- A 16 inch propeller that turns anticlockwise seen from above, for a four-rotor load carrier.
- Thrust: 27 N at 5,400 rpm in hover, 45 N at 7,000 rpm in bursts; up to 8,000 rpm in fast flight. Torque up to 1.15 N m.
- Seat: a serrated boss 19 mm across. From its face the shaft rises 23 mm, 5.98 mm thick at first and threaded M6 from 10 mm upward.
- Clamp: a washer 18 mm across and 1.6 mm thick, and a 7 mm high locknut that must be filled with thread.
- The next propeller's axis is 428 mm away.
- Outdoors, -10 to +40 °C. Made at 1,000 a year, at low cost; the shop allows no conductive dust.

The hub's height follows from the shaft: above 10 - 1.6 = 8.4 mm, so that the nut clamps, and below 23 - 7 - 1.6 = 14.4 mm, so that the thread fills the nut. I take 13 mm.

Three blades reach 203 mm, which leaves 22 mm to the next disc. Pitch is 155 mm, and the chord peaks near 35 mm at a radius of 70 mm. Close to the hub true pitch would stand the blade at 60°, taller than the hub, so its angle is held to 20° and eases to about 15° near the hub.

Glass-filled nylon is moulded in one shot. The blade edges end in 0.8 mm lands where the mould parts, and the hub has 1° of draft. It is cored from below to 2.5 mm walls under a 3 mm roof, with a rib beneath each blade.

At 8,000 rpm each blade pulls about 1 kN, by estimate, so the hub needs a spin test.

The model, in CadQuery:

```python
"""Propeller CCW."""

import math
import cadquery as cq

PROP_R, PROP_PITCH, BLADES = 203, 155, 3
HUB_D, HUB_H, HUB_BORE, HUB_WIDEST, HUB_WALL, HUB_ROOF, DRAFT = 22, 13, 6, 3, 2.5, 3, 1
EDGE_LAND, CAMBER = 0.8, 0.035
BLADE = [(6.5, 7, -7, 4.6, 6, 12), (14, 9, -8.5, 4.6, 5.8, 15), (25, 12, -11.5, 4.5, 5.4, 18), (40, 15, -14.5, 4.3, 5, 20), (55, 17.8, -16, 4, 4.8, 20), (70, 19.6, -15.7, 3.7, 4.9, 20),
         (85, 20.2, -14.6, 3.4, 5.2, 20), (100, 19.8, -13.2, 3.2, 5.5, 20), (120, 18.2, -11.2, 2.9, 6, 20), (140, 16, -9.3, 2.6, 6.4, 20), (160, 13.3, -7.5, 2.2, 6.8, 20),
         (180, 10.2, -5.8, 1.8, 7.2, 20), (192, 8.1, -4.9, 1.5, 7.4, 20), (199, 6, -4.5, 1.3, 7.5, 20), (PROP_R, 1.5, -4.2, 1.1, 7.4, 20)]


def sin(angle):
    return math.sin(math.radians(angle))


def cos(angle):
    return math.cos(math.radians(angle))


def turned(profile):
    """A solid of revolution about z, from points (radius, z)."""
    return cq.Workplane("XZ").polyline(profile).close().revolve(360, (0, 0, 0), (0, 1, 0))


CHORD_STEPS = (0, 0.03, 0.1, 0.25, 0.45, 0.7, 1)


def blade_lines(station):
    """Along the chord from the leading edge: y, height of the mean line, half thickness."""
    r, lead, trail, thickness, height, steepest = station
    slope = min(PROP_PITCH / (2 * math.pi * r), sin(steepest) / cos(steepest))
    chord = lead - trail
    return [(lead - t * chord, height + (0.5 - t) * chord * slope + 4 * CAMBER * chord * t * (1 - t), EDGE_LAND / 2 + (thickness - EDGE_LAND) * 1.3 * math.sqrt(t) * (1 - t)) for t in CHORD_STEPS]


def blade():
    """Along x, leading edge toward +y; both edges end in a land, where the mould parts."""
    sections = []
    for station in BLADE:
        back, face = ([(y, z + way * half) for y, z, half in blade_lines(station)] for way in (1, -1))
        section = (
            cq.Workplane("YZ", origin=(station[0], 0, 0))
            .spline(back)
            .lineTo(*face[-1])
            .spline(face[-2::-1], includeCurrent=True)
            .close()
        )
        sections.append(section.val())
    return cq.Workplane(obj=cq.Solid.makeLoft(sections))


def make_propeller_ccw():
    """Its bore is reamed, and it is balanced on that bore."""
    taper = sin(DRAFT)
    inner, outer, depth = HUB_BORE / 2 + HUB_WALL, HUB_D / 2 - HUB_WALL, HUB_H - HUB_ROOF

    # cores the hub out from below, between ribs under the blades
    pocket = turned([(inner, 0), (outer, 0), (outer - depth * taper, depth), (inner + depth * taper, depth)])
    root = HUB_WALL / 2
    foot = root - depth * sin(DRAFT) / cos(DRAFT)
    rib = (
        cq.Workplane("YZ")
        .polyline([(-foot, 0), (foot, 0), (root, depth), (-root, depth)])
        .close()
        .extrude(HUB_D)
    )
    for k in range(BLADES):
        pocket = pocket.cut(rib.rotate((0, 0, 0), (0, 0, 1), 360 / BLADES * k))

    propeller = turned([(0, 0), (HUB_D / 2 - HUB_WIDEST * taper, 0), (HUB_D / 2, HUB_WIDEST), (HUB_D / 2 - (HUB_H - HUB_WIDEST) * taper, HUB_H), (0, HUB_H)])
    one = blade()
    for k in range(BLADES):
        propeller = propeller.union(one.rotate((0, 0, 0), (0, 0, 1), 360 / BLADES * k))
    bore = cq.Workplane("XY").circle(HUB_BORE / 2).extrude(HUB_H)
    return propeller.cut(pocket).cut(bore)


result = make_propeller_ccw()
```
